- Swinging keeper for ten wafer frames in a rack; worked by one finger, 2 to 8 N. 300 a year.
- Origin: its upright axis on the rack's right plate; x forward, y outward, z from the seating plane, in mm.
- Pivot holes, 2.8 diameter: one up from z 4.5 to 20.5, its first 2.5 widened to 6.4; one down from 276.5 to 270.8.
- Open: it parks in a groove at x −24.5 to −11.5, y 6 to 12, and mustn't stand out past y 12.
- Closed: it stands before rims of 114 radius, centred at x −93.25, y −105.
- The rail's underside, at z 4.5, has vees 1.77 deep from the axis: at 112° from x for open, 180° for closed. Each runs 11.4 out and meets a pocket, as deep and 5 wide, for the rest of the arm. The pocket's centreline runs from x −4.3, y 10.6 to x −14.3, y 10.6 for open, and from x −11.0, y −2.3 to x −14.7, y −11.6 for closed, where its wall stops the arm from turning further. They must hold it without added parts.
- Height limits: z 1 to 282.
- Load, tipped: 25 N spread over the height.

One piece of 2.5 mm half-hard 301 wire is both keeper and spring. The frame's centre is 140.4 mm from the axis, so a 25 mm arm passes the rims with 0.2 mm to spare. Swung 292°, it rests about 5° past that closest point, where frames push it further shut.

The lower arm leaves the axis at 112° and then cranks to run parallel to the plate. Its first leg therefore lies in one vee when open and in the other when closed. The bender sets the top arm 1° past square, which pulls the lower arm up into the vee; it must spring down 1.25 mm to leave.

All five bends share a 3.75 mm radius, so one bending tool makes them. Tipped, 25 N over 276 mm gives 25 × 276 / 8 = 860 N·mm with pinned ends, or 560 MPa, against a yield near 760 MPa.

The part in OpenSCAD (millimetres):

```openscad
// Bail.

$fn = 96;

HEIGHT = 280;
WIRE_D = 2.5;
BEND_R = 3.75;
BAIL_ARM = 25;
PIVOT_HOLE = 2.8;
PARK_ANGLE = 25;   // outward from the plate; swing from there
LOCK_ANGLE = 292;
HEAD_STEP = HEIGHT - 3.5;
FOOT_STEP = 4.5;
BAIL_TOP = HEAD_STEP + BEND_R;
BAIL_BOTTOM = FOOT_STEP;
UPPER_SEAT = 270.8;
LOWER_TIP = 19.5;
DRILL_POINT = 118;
UPPER_TIP = UPPER_SEAT - (PIVOT_HOLE - WIRE_D) / 2 / tan(DRILL_POINT / 2);
LEG = [-cos(PARK_ANGLE), sin(PARK_ANGLE)] * BAIL_ARM;
KNEE = [LEG.y / tan(LOCK_ANGLE), LEG.y];

// Turns about z; heights count from the seating plane.
bail_line = [
    [0, 0, LOWER_TIP],
    [0, 0, BAIL_BOTTOM],
    [KNEE.x, KNEE.y, BAIL_BOTTOM],
    [LEG.x, LEG.y, BAIL_BOTTOM],
    [LEG.x, LEG.y, BAIL_TOP],
    [0, 0, BAIL_TOP],
    [0, 0, UPPER_TIP]
];

function unit(v) = v / norm(v);

// Turns v, square to direction a, along with the wire into direction b.
function carry(v, a, b) = v - (a + b) * (v * b) / (1 + a * b);

// Circle of the wire's section at p, facing t, with its first point towards u.
function ring(p, t, u) =
    let (w = cross(t, u))
    [for (k = [0 : $fn - 1])
        p + (u * cos(360 * k / $fn) + w * sin(360 * k / $fn)) * WIRE_D / 2];

// Sections round the bend at corner i of the line.
function bend(line, i, a, b, u) =
    let (
        turn = acos(a * b),
        inward = unit(b - a * (a * b)),
        start = line[i] - a * BEND_R * tan(turn / 2),
        steps = ceil(turn / 360 * $fn)
    )
    [for (j = [0 : steps])
        let (s = turn * j / steps, t = a * cos(s) + inward * sin(s))
        ring(start + (a * sin(s) + inward * (1 - cos(s))) * BEND_R,
             t, carry(u, a, t))];

module wire(line) {
    last = len(line) - 1;
    dirs = [for (i = [0 : last - 1]) unit(line[i + 1] - line[i])];
    function side(i) =
        i == 0 ? [1, 0, 0] : carry(side(i - 1), dirs[i - 1], dirs[i]);

    rings = [
        ring(line[0], dirs[0], side(0)),
        for (i = [1 : last - 1])
            each bend(line, i, dirs[i - 1], dirs[i], side(i - 1)),
        ring(line[last], dirs[last - 1], side(last - 1))
    ];
    top = (len(rings) - 1) * $fn;

    polyhedron(
        points = [for (r = rings) each r],
        faces = [
            [for (k = [0 : $fn - 1]) k],
            for (r = [0 : len(rings) - 2], k = [0 : $fn - 1])
                let (p = r * $fn + k, q = r * $fn + (k + 1) % $fn)
                each [[p, p + $fn, q + $fn], [p, q + $fn, q]],
            [for (k = [0 : $fn - 1]) top + $fn - 1 - k]
        ],
        convexity = 4
    );
}

wire(bail_line);
```
